This piece turns the horn of a micro servo: 59 N mm at stall and 30 N along the axis, in damp air, 500,000 a year. In mm from its lower face, which rests on another gear: a 9-tooth pinion of module 0.3, 25 degrees and tip radius 1.74 drives it at 4.5 centres up to height 3.3, reducing by 2.2, and a 1.0 sensor shaft enters from below to 3.8, with a flat 0.25 off its axis from 2.2 up. It turns in a 6.9 bore under a roof at 5.3 to 6.2 with a 4.4 bearing hole, below which a fixed stop 30° wide and 1.3 tall, opposite the shaft's flat at mid-travel, reaches in to radius 2.5, for 85° of travel each way; above the roof the horn needs a 20-tooth, 3.8 spline 2.8 long and a 1.7 self-tapping screw.

One acetal moulding does it all, so no joint has to carry the 59 N mm from teeth to horn. The wheel has 20 teeth and a 3.4 mm face. Above it a drum has a recess spanning 200 degrees, which on a 30 degree stop leaves 85 each way. At stall the stop's side bears 59 / 2.85 = 21 N.

A 4.3 mm journal runs in the roof. The spline above it has grooves 0.15 mm deep, and a 1.35 mm pilot lets the horn screw cut its thread.

The sensor must follow the horn without play, yet the gear should go on by hand. So the seat slides freely on the shaft's round part, a ramp squares the flat, and only the last 0.7 mm grips, 0.04 mm tight. The seat ends 0.3 mm above the shaft, so the shaft never bottoms in it, and a push on the horn goes mainly into the gear below.

The mould parts under the drum. The drum is 6.4 mm across, to leave 0.25 mm for the edge gate's stub.

The part in build123d (millimetres):

```python
"""Output gear."""

import math
from build123d import *

WALL = 0.9
LEAD_IN = 0.1
DECK_TOP = 11.8
TOWER_TOP = 22
TOWER_CEILING = TOWER_TOP - WALL
MESHES = [(0.15, 11, 31, 0.4), (0.15, 10, 45, 0.4), (0.25, 9, 26, 0.6), (0.25, 10, 25, 0.55), (0.3, 9, 20, 0.45)]
CENTRES = [3.15, 4.15, 4.5, 4.5, 4.5]  # one mould insert forms the seats of all four axes, and holds these to 0.02
CENTRE_PLAY = 0.02  # by which each pair stands further apart than its tight mesh
PRESSURE_ANGLE = 25  # for broad roots
PINION_ADDENDA, WHEEL_ADDENDA, ROOT_CLEARANCE = [0.95, 0.92, 0.85, 0.9, 0.85], [1.2, 1.25, 1.1, 1.05, 1.12], 0.2
END_PLAY, GEAR_GAP, TIP_GAP = 0.1, 0.15, 0.15


def involute(angle):
    return math.tan(angle) - angle


def wheel_shift(mesh):
    """The profile shift at which that wheel would mesh without backlash, CENTRE_PLAY nearer to its pinion."""
    module, small, large, shift = MESHES[mesh]
    alpha, mean = math.radians(PRESSURE_ANGLE), (small + large) / 2
    working = math.acos(module * mean * math.cos(alpha) / (CENTRES[mesh] - CENTRE_PLAY))
    return mean * (involute(working) - involute(alpha)) / math.tan(alpha) - shift


PINION_TIPS = [module * (teeth / 2 + shift + PINION_ADDENDA[mesh]) for mesh, (module, teeth, _, shift) in enumerate(MESHES)]
WHEEL_TIPS = [module * (teeth / 2 + wheel_shift(mesh) + WHEEL_ADDENDA[mesh]) for mesh, (module, _, teeth, _) in enumerate(MESHES)]
FACE_WIDTHS = [0.8, 0.7, 0.9, 1.85, 3.4]
PAD_HEIGHT = 0.1  # of the thrust pads on which the gears stand
GEAR_1_Z = WHEEL_2_Z = DECK_TOP + PAD_HEIGHT
WHEEL_1_Z = WHEEL_3_Z = WHEEL_2_Z + FACE_WIDTHS[1] + GEAR_GAP
WHEEL_4_Z = WHEEL_3_Z + FACE_WIDTHS[2] + GEAR_GAP
WHEEL_5_Z = WHEEL_4_Z + FACE_WIDTHS[3] + GEAR_GAP
JOURNAL_D = 4.3
DRUM_D = 6.4
SHAFT_TOP = 24.8
SPLINE_D, SPLINE_LEAD_IN = 3.8, 0.3
SPLINE_TEETH, SPLINE_DEPTH = 20, 0.15  # 20T sub-micro horn spline
HORN_PILOT, HORN_PILOT_DEPTH = 1.35, 4  # for a 1.7 self-tapping horn screw
SEAT_PLAY, SEAT_PRESS = 0.01, 0.04  # on the potentiometer's shaft: free where it is round, tight where it has its flat
SEAT_SPARE, KEY_RAMP = 0.3, 0.5  # room over the shaft's end, and the key's lead-in
STOP_TRAVEL, STOP_ARC, STOP_R, STOP_HEIGHT = 85, 30, 2.5, 1.3
POT_SHAFT_D, POT_SHAFT_FLAT, POT_SHAFT_TOP = 1, 0.75, 19.6
POT_FLAT_FROM = 18
BASE = (Align.CENTER, Align.CENTER, Align.MIN)


def level(z):
    return Plane.XY.offset(z)


def rim(shape, z):
    """The edges that lie flat at height z."""
    return shape.edges().filter_by(lambda e: abs(e.bounding_box().min.Z - z) < 1e-4 and abs(e.bounding_box().max.Z - z) < 1e-4)


def toothed(module, teeth, shift, tip, working, tooth_at):
    """An involute spur outline between the radii working and tip, with rounded roots, and the middle of one tooth at the angle tooth_at."""
    alpha = math.radians(PRESSURE_ANGLE)
    base = module * teeth / 2 * math.cos(alpha)
    root, start = working - ROOT_CLEARANCE * module, max(base, working)

    def half_tooth(r):
        thickness = math.pi / 2 + 2 * shift * math.tan(alpha)
        return math.degrees(thickness / teeth + involute(alpha) - involute(math.acos(min(base / r, 1))))

    def point(r, angle):
        return r * math.cos(math.radians(angle)), r * math.sin(math.radians(angle))

    pitch = 360 / teeth
    with BuildLine() as tooth:
        for side in (-1, 1):
            ThreePointArc(*[point(r, side * half_tooth(r)) for r in (start, (start + tip) / 2, tip)])
            if start > working:
                Line(*[point(r, side * half_tooth(r)) for r in (working, start)])
        ThreePointArc(*[point(tip, side * half_tooth(tip)) for side in (-1, 0, 1)])
        ThreePointArc(point(working, half_tooth(working)), point(root, pitch / 2), point(working, pitch - half_tooth(working)))
    return Face(Wire([edge.rotate(Axis.Z, tooth_at + k * pitch) for k in range(teeth) for edge in tooth.edges()]))


def wheel(mesh, facing):
    """The wheel of that mesh, with a gap toward its pinion."""
    module, _, teeth, _ = MESHES[mesh]
    return toothed(module, teeth, wheel_shift(mesh), WHEEL_TIPS[mesh], CENTRES[mesh] - CENTRE_PLAY - PINION_TIPS[mesh], facing + 180 / teeth)


def tooth_chamfer(mesh, tip, z, side):
    """The ring that takes the corners off those teeth where they end at height z, facing up (side 1) or down (-1)."""
    module = MESHES[mesh][0]
    with BuildPart() as ring:
        with BuildSketch(Plane.XZ):
            Polygon((tip - module, z), (tip + module, z - side * module), (tip + module, z), align=None)
        revolve(axis=Axis.Z)
    return ring.part


def sector(inner_r, outer_r, arc, height):
    """Part of a ring about z, centred on +x and standing on z = 0."""
    with BuildPart() as ring:
        with BuildSketch(Plane.XZ.rotated((0, 0, -arc / 2))):
            with Locations((inner_r, 0)):
                Rectangle(outer_r - inner_r, height, align=Align.MIN)
        revolve(axis=Axis.Z, revolution_arc=arc)
    return ring.part


def bore(d, depth, lead_in=LEAD_IN, slope=0):
    """The room of a hole that rises from z = 0, with a lead-in at its mouth; d holds at the mouth, and slope is its draft."""
    with BuildPart() as hole:
        with BuildSketch(Plane.XZ):
            Polygon((0, 0), (d / 2 + lead_in, 0), (d / 2, lead_in), (d / 2 - slope * (depth - lead_in), depth), (0, depth), align=None)
        revolve(axis=Axis.Z)
    return hole.part


drum_top, journal_top, top = (z - WHEEL_5_Z for z in (TOWER_CEILING - END_PLAY, TOWER_TOP - LEAD_IN, SHAFT_TOP))
groove = SPLINE_DEPTH + LEAD_IN
with BuildPart() as gear:
    with BuildSketch():
        add(wheel(4, 180))
    extrude(amount=FACE_WIDTHS[4])
    add(tooth_chamfer(4, WHEEL_TIPS[4], 0, -1), mode=Mode.SUBTRACT)

    # Drum, with the recess whose ends meet the cover's stop. The stub of its gate runs clear of the tower
    with Locations((0, 0, FACE_WIDTHS[4])):
        Cylinder(DRUM_D / 2, drum_top - FACE_WIDTHS[4], align=BASE)
    with Locations((0, 0, drum_top - STOP_HEIGHT)):
        add(sector(STOP_R - TIP_GAP, DRUM_D, 2 * STOP_TRAVEL + STOP_ARC, STOP_HEIGHT), mode=Mode.SUBTRACT)

    # Journal, and the shaft with its horn spline
    with Locations((0, 0, drum_top)):
        Cylinder(JOURNAL_D / 2, journal_top - drum_top, align=BASE)
    chamfer(rim(gear, journal_top), LEAD_IN)
    with Locations((0, 0, journal_top)):
        Cylinder(SPLINE_D / 2, top - journal_top, align=BASE)
    chamfer(rim(gear, top), SPLINE_LEAD_IN)
    with BuildSketch(level(journal_top)):
        with PolarLocations(SPLINE_D / 2 - SPLINE_DEPTH, SPLINE_TEETH):
            Polygon((0, 0), (groove, -groove), (groove, groove), align=None)
    extrude(amount=top - journal_top, mode=Mode.SUBTRACT)
    with Locations((0, 0, top)):
        CounterSinkHole(HORN_PILOT / 2, HORN_PILOT / 2 + LEAD_IN, HORN_PILOT_DEPTH, 90)

    # Seat for the potentiometer's shaft, which never bottoms in it. The round part slides on freely while the teeth find their mesh;
    # then a ramp squares the flat, and the short keyed part grips without play, with 15 to 25 N
    key_z, seat_top = POT_FLAT_FROM + SEAT_SPARE - WHEEL_5_Z, POT_SHAFT_TOP + SEAT_SPARE - WHEEL_5_Z
    flat_x = (POT_SHAFT_D + SEAT_PRESS) / 2 - POT_SHAFT_FLAT
    with BuildPart(mode=Mode.SUBTRACT):
        add(bore(POT_SHAFT_D + SEAT_PLAY, key_z + KEY_RAMP, 2 * LEAD_IN))
        Cylinder((POT_SHAFT_D - SEAT_PRESS) / 2, seat_top, align=BASE)
        with BuildSketch(Plane.XZ):
            Polygon((flat_x - KEY_RAMP, key_z), (flat_x, key_z + KEY_RAMP), (flat_x, seat_top), (flat_x - KEY_RAMP, seat_top), align=None)
        extrude(amount=POT_SHAFT_D, both=True, mode=Mode.SUBTRACT)

result = gear.part
```
